Origin on the wrist axis at the wrist face; x to the little finger, y to the back, z to the fingers.

- Closes the back of a prosthetic palm; comes off for service.
- Palm's outer form, half width / reach to the back: z 3: 26.3/23.7; z 21: 35.5/25.8; z 46: 38.2/26; z 67: 38.5/25.5; z 79: 39.2/23.5; z 90: 38.4/17.4. In front of y = 0 it swells toward the thumb: just above the ball by 2.2 mm at the seam, running out at z = 62.
- Front shell, 1.6 mm thick, meets it at y = -10 up to z = 82. Above that, all in front of y = 14.4 belongs to the knuckles and the front shell.
- Chassis: rear face at y = 16.5; M2 screws go into it or through it at x, z = ±19.7, 79.5 and ±27.5, 31.
- Switch at x, z = -0.5, 22.5, top at y = 24.7, under a rubber key with a 15 mm rim. Lamp at 0, 70.5, top at y = 24.1, under a 10 mm film.
- The thumb's ball, radius 23 about (-34, -18, 26) and cut flat at z = 44 on the cover's side, turns beside it; the platform under it reaches z = 7.
- 120 a year.

A mould for this curved shell wouldn't pay at 120 a year, so it is printed in resin, outside up. The supports then mark only the inside.

The wall is 1.6 mm, to match the front shell; the lip at the knuckles is 1.2 mm, the sides thin to 1.1 mm at the wrist edge, and where the palm swells beside the thumb the wall is up to 4 mm. Along the seam, from z = 10 to 81 (beside the thumb only from 45 up), a tongue 0.7 mm thick reaches 1.3 mm under the other shell's rim and closes the line of sight.

Four posts, 6.6 mm across, stand on the chassis. The screw heads sink into them to y = 19, which leaves 2.5 mm of resin under each head.

The key's rim lies in a round recess of 15.4 mm, with its floor level with the switch's top and an 11 mm hole in it. The lamp's film lies in a 10.4 mm recess over a 4 mm hole. The back falls toward the fingers, so this recess runs out at z = 75: the film's edge lies open there, with 2.4 mm of floor left to bond it. Both floors are 1.3 mm thick, because the recesses would otherwise thin the wall.

The shell is cut 0.6 mm clear of the thumb's ball and 0.4 mm clear of the platform.

CAD program (FreeCAD, mm):

```python
"""Back cover."""

import math

import FreeCAD as App
import Part
from FreeCAD import Vector

CLEAR = {1.6: 1.8, 2: 2.4, 2.5: 2.9, 3: 3.4}  # clearance holes, ISO 273
WALL = 1.6


def polar(r, angle):
    return r * math.cos(math.radians(angle)), r * math.sin(math.radians(angle))


SWING_AT, SWING_OPEN = (-34, -18), 30
BALL_R = 23
BALL_Z = 26
BALL_FLATS = (7.5, 44)
CARRIER_FOOT_Z = (7.75, 12)
PALM_TOP, PALM_LID, PALM_SPLIT, PALM_SHOULDER, LID_EDGES, SEAM = 90.2, 1.2, -10, 82, (-3.6, 14.4), 0.2
PALM_ROWS = [(0, 3, 0, 26.3, 23.5, 23.7, 2, 2), (0, 11, 0, 31.3, 23.5, 25, 2.3, 2.4), (0, 21, 0, 35.5, 22.5, 25.8, 2.8, 2.9), (0, 32, 0, 37.7, 21, 26, 3.4, 3.3), (0, 46, 0, 38.2, 19.3, 26, 4.2, 3.7),
             (0, 67, 0, 38.5, 18.3, 25.5, 4.6, 4.4), (0, 79, 0, 39.2, 18, 23.5, 4.8, 5.2), (0, 86.5, 0, 39.5, 17.8, 20.8, 4.8, 5.4), (0, 89.2, 0, 39.2, 17.3, 18.8, 4.8, 5.4), (0, PALM_TOP, 0, 38.4, 16.4, 17.4, 4.8, 5.4)]
THENAR_AT, THENAR_SWELL = (-33, -16), (-7, -8.5)  # the ball of the thumb: where it swells most, and how far
THENAR_SIDES, THENAR_Z = (20, 48), (3, 30, 48, 62)  # its reach round the palm's edge and across the palm; foot, full height and top
SOCKET_GAP = 0.6
LAP, LAP_FOOT = 1.4, 10  # the back cover's tongue under the palm shell's rim; it starts above the foot's slanted wall
SHELL_SCREWS, SHELL_SEAT, BOSS_D, HEAD_ROOM = ((-19.7, 79.5), (19.7, 79.5), (27.5, 31), (-27.5, 31)), 19, 6, 4.4  # the last one goes into the chassis
CHASSIS_Y = (13.2, 16.5)
ARM_TOP = 7
DISH_R = 15.3
DISH_NECK = 9
BOARD_Y = 18.5
BOARD_T = 1.2
BUTTON_AT = (-0.5, 22.5)
LAMP_AT = (0, 70.5)
BUTTON_HOLE = 11
LAMP_HOLE = 4
BUTTON_H = 5
FILM_D = 10
FILM_Y = 24.4
KEY_RIM = 15
KEY_Y = BOARD_Y + BOARD_T + BUTTON_H
PORTS = (BUTTON_AT, KEY_Y, KEY_RIM, BUTTON_HOLE), (LAMP_AT, FILM_Y, FILM_D, LAMP_HOLE)  # place, floor, seat and hole in the back cover


def through(at, d, y0, y1):
    """A disc in the front view (x, z) drawn out from y0 to y1."""
    return Part.makeCylinder(d / 2, y1 - y0, Vector(at[0], y0, at[1]), Vector(0, 1, 0))


def spline(points, ways):
    """A cubic spline through points at parameters 0, 1, 2..., with its derivatives at both ends."""
    last = len(points) - 1
    poles, shares = [points[0] + ways[0] * (1 / 3)], [0]
    for i in range(1, last):
        before, after = 3 if i == 1 else 2, 3 if i == last - 1 else 2
        pivot = 12 - before - after - before * shares[-1]
        poles.append((points[i] * 12 - poles[-1] * before) * (1 / pivot))
        shares.append(after / pivot)
    poles.append(points[-1] - ways[1] * (1 / 3))
    for i in range(last - 1, 0, -1):
        poles[i] = poles[i] - poles[i + 1] * shares[i]
    curve = Part.BSplineCurve()
    curve.buildFromPolesMultsKnots([points[0], *poles, points[-1]], [4] + [1] * (last - 1) + [4], [float(k) for k in range(last + 1)], False, 3)
    return curve.toShape()


def section(y, z, tilt, half, front, back, *fullness, swell=None):
    """One rounded section of a limb; fullness 2 is an ellipse, 6 nearly square."""
    edges, steps = [], 24 if swell else 16
    for reach, power in zip((-front, back), fullness):
        fine = [Vector(half * math.copysign(abs(c) ** (2 / power), c), reach * (abs(s) ** (2 / power) if 0 < k < 360 else 0), 0) for k in range(361) for c, s in [polar(1, k / 2)]]
        fine = [p + swell(p.x, p.y, z) for p in fine] if swell else fine
        run = [0]
        for a, b in zip(fine, fine[1:]):
            run.append(run[-1] + (b - a).Length)
        points, i = [fine[0]], 0
        for k in range(1, steps):
            s = run[-1] * k / steps
            while run[i + 1] <= s:
                i += 1
            points.append(fine[i] + (fine[i + 1] - fine[i]) * ((s - run[i]) / (run[i + 1] - run[i])))
        points.append(fine[-1])
        ways = [Vector(0, math.copysign(run[-1] / steps, way * reach), 0) for way in (1, -1)]
        edges.append(spline(points, ways))
    wire = Part.Wire(edges)
    wire.Placement = App.Placement(Vector(0, y, z), App.Rotation(Vector(1, 0, 0), tilt))
    return wire


def skin(rows, count=22, swell=None):
    """A smooth solid through rows, laid at even steps on curves that don't overshoot them."""
    steps = [math.hypot(math.dist(a[:2], b[:2]), max(abs(v - u) for u, v in zip(a[3:6], b[3:6]))) for a, b in zip(rows, rows[1:])]
    rates = [[(v - u) / h for u, v in zip(a, b)] for a, b, h in zip(rows, rows[1:], steps)]
    slopes = [rates[0], *([2 * p * q / (p + q) if p * q > 0 else 0 for p, q in zip(a, b)] for a, b in zip(rates, rates[1:])), rates[-1]]
    wires = []
    for i in range(count):
        s, k = i * sum(steps) / (count - 1), 0
        while k < len(steps) - 1 and s > steps[k]:
            s, k = s - steps[k], k + 1
        t, h = s / steps[k], steps[k]
        wires.append(section(*[(1 + 2 * t) * (1 - t) ** 2 * a + t * (1 - t) ** 2 * h * p + t * t * (3 - 2 * t) * b + t * t * (t - 1) * h * q for a, b, p, q in zip(rows[k], rows[k + 1], slopes[k], slopes[k + 1])], swell=swell))
    return Part.makeLoft(wires, True, False, False, 8)


def inset(rows, wall):
    """The rows of the room behind a wall."""
    room = []
    for k, row in enumerate(rows):
        a, b = rows[max(k - 1, 0)], rows[min(k + 1, len(rows) - 1)]
        slopes = [(b[i] - a[i] + side * (b[0] - a[0])) / (b[1] - a[1]) for i, side in ((3, 0), (4, -1), (5, 1))]
        room.append((*row[:3], *(size - wall * math.hypot(1, slope) for size, slope in zip(row[3:6], slopes)), *row[6:]))
    return room


def thenar(x, y, z):
    """How far the palm's skin swells toward the thumb."""
    if y >= 0:
        return Vector(0, 0, 0)
    fade = lambda t: (1 + math.cos(math.pi * min(max(t, 0), 1))) / 2
    along, (foot, low, high, top) = x - THENAR_AT[0] - (y - THENAR_AT[1]), THENAR_Z
    share = fade(abs(along) / THENAR_SIDES[along > 0]) * fade((low - z) / (low - foot)) * fade((z - high) / (top - high))
    return Vector(THENAR_SWELL[0] * share, THENAR_SWELL[1] * share, 0)


def palm_skin():
    return skin(PALM_ROWS, 32, thenar)


def palm_room(wall=WALL):
    rows = inset([(0, 2, *PALM_ROWS[0][2:])] + PALM_ROWS[1:-2], wall)
    return skin(rows + [(0, PALM_TOP - PALM_LID, 0, *(v - wall for v in PALM_ROWS[-2][3:6]), *PALM_ROWS[-2][6:])], 24)


def lap():
    """The strip along the seam in which the shells overlap."""
    return Part.makeBox(100, LAP + SEAM / 2, PALM_SHOULDER - 1 - LAP_FOOT, Vector(-50, PALM_SPLIT - LAP, LAP_FOOT))


def arm(grow, height):
    """The platform's arm, from the palm's middle to the thumb's swing axis."""
    r, length = DISH_NECK + grow, math.hypot(*SWING_AT)
    a, b, c, d = Vector(0, -r, 0), Vector(length, -r, 0), Vector(length, r, 0), Vector(0, r, 0)
    sides = [Part.LineSegment(a, b), Part.Arc(b, Vector(length + r, 0, 0), c), Part.LineSegment(c, d), Part.Arc(d, Vector(-r, 0, 0), a)]
    solid = Part.Face(Part.Wire([side.toShape() for side in sides])).extrude(Vector(0, 0, height))
    solid.rotate(Vector(0, 0, 0), Vector(0, 0, 1), math.degrees(math.atan2(SWING_AT[1], SWING_AT[0])))
    return solid


def thumb_room():
    """What the thumb's ball and the platform's arm take out of both shells."""
    ball = Part.makeSphere(BALL_R + SOCKET_GAP)
    ball.Placement = App.Placement(Vector(*SWING_AT, BALL_Z), App.Rotation(Vector(0, 0, 1), 180 + SWING_OPEN))
    flat = BALL_FLATS[1] + SOCKET_GAP
    socket = ball.cut(Part.makeBox(70, 70, 60 - flat, Vector(-70, -50, flat)))
    socket = socket.fuse(arm(0.4, ARM_TOP + 0.4))
    socket = socket.fuse(Part.makeCylinder(DISH_R + 0.4, CARRIER_FOOT_Z[0] + 1, Vector(*SWING_AT, 0)))
    return socket.removeSplitter()


room = palm_room()
for at in SHELL_SCREWS:
    room = room.cut(through(at, BOSS_D + 0.6, CHASSIS_Y[1], 30))
for at, floor, seat, _ in PORTS:
    room = room.cut(through(at, seat + 3, floor - 1.3, 30))

corners = [(-40, 0), (PALM_SPLIT + SEAM / 2, 0), (PALM_SPLIT + SEAM / 2, PALM_SHOULDER - SEAM / 2), (LID_EDGES[1], PALM_SHOULDER - SEAM / 2), (LID_EDGES[1], 95), (-40, 95), (-40, 0)]
front = Part.Face(Part.makePolygon([Vector(-50, y, z) for y, z in corners])).extrude(Vector(100, 0, 0))
front = front.cut(lap().common(palm_room((WALL + SEAM) / 2)))  # the tongue stays

cover = palm_skin().cut(room).cut(front).cut(thumb_room())
for at in SHELL_SCREWS:
    cover = cover.cut(through(at, CLEAR[2], CHASSIS_Y[1] - 1, 30))
    cover = cover.cut(through(at, HEAD_ROOM, SHELL_SEAT, 30))
for at, floor, seat, hole in PORTS:
    cover = cover.cut(through(at, seat + 2 * SEAM, floor, 30))
    cover = cover.cut(through(at, hole, BOARD_Y, 30))

result = cover.removeSplitter()
Part.show(result)
```
